A robot's 6 kg battery stands upright in a tray and is changed between matches by hand. We need the part that holds it down from above and also carries the robot's half of the battery plug.

- Battery top: 181 x 76 mm. Live terminals sit in recesses at both ends, starting 64.5 mm from the middle.
- Two upright M6 rods stand 92 mm apart, one on each side of the battery at mid-length.
- The plug is 16 mm thick and 37 mm wide. Two M3 x 20 screws, 19.1 mm apart across it, fix the robot's half, 22 mm from the plug's middle.
- If the robot tips over, the part holds the battery's weight, 59 N.
- The plug is pulled apart by hand, lengthwise.
- One is needed.

A flat cross does both jobs. A 20 mm wide strip, 112 mm long, spans the battery and has 6.6 mm holes for the rods, so wing nuts can hold it and no tool is needed. A 76 x 40 mm pad lies along the battery and carries the plug.

The pad is offset toward one end, where the robot's half of the plug is screwed down. It stops 58 mm from the middle, 6.5 mm short of the terminal recess, because this is bare metal near live posts.

The weight hardly matters: 59 N bends the strip to about 6 MPa. The plug screws set the thickness. They reach 4 mm beyond the plug, so a 6 mm plate gives them thread and keeps their tips off the battery's lid. 6061-T6 takes the M3 threads well. The outline is laser-cut with 3 mm corners, then the two holes are tapped.

CAD program (OpenSCAD, mm):

```openscad
// Battery clamp.

$fn = 96;

SIDES = [-1, 1];  // near, far
CLEAR_M6 = 6.6;  // clearance hole
PLATE = 6;
TIE_RODS_APART = 92;
CLAMP_L = 76;
CLAMP_W = 40;
CLAMP_EAR = 20;
PLUG_X = -28;
PLUG_HOLES_X = -22;
PLUG_HOLES = 19.1;
PLUG_SCREW_D = 3;
CORNER_R = 3;
eps = 0.01;

// Rounds the outer and inner corners of a 2D shape.
module rounded(r) {
    offset(r = -r) offset(r = 2 * r) offset(delta = -r) children();
}

// A pair of round holes through the plate, spaced along y.
module holes(x, apart, d) {
    for (s = SIDES)
        translate([x, s * apart / 2, -eps])
            cylinder(d = d, h = PLATE + 2 * eps);
}

difference() {
    linear_extrude(PLATE)
        rounded(CORNER_R) {
            translate([CLAMP_EAR / 2 + 8 - CLAMP_L / 2, 0])
                square([CLAMP_L, CLAMP_W], center = true);
            square([CLAMP_EAR, TIE_RODS_APART + CLAMP_EAR], center = true);
        }
    holes(0, TIE_RODS_APART, CLEAR_M6);
    holes(PLUG_X + PLUG_HOLES_X, PLUG_HOLES, PLUG_SCREW_D);
}
```
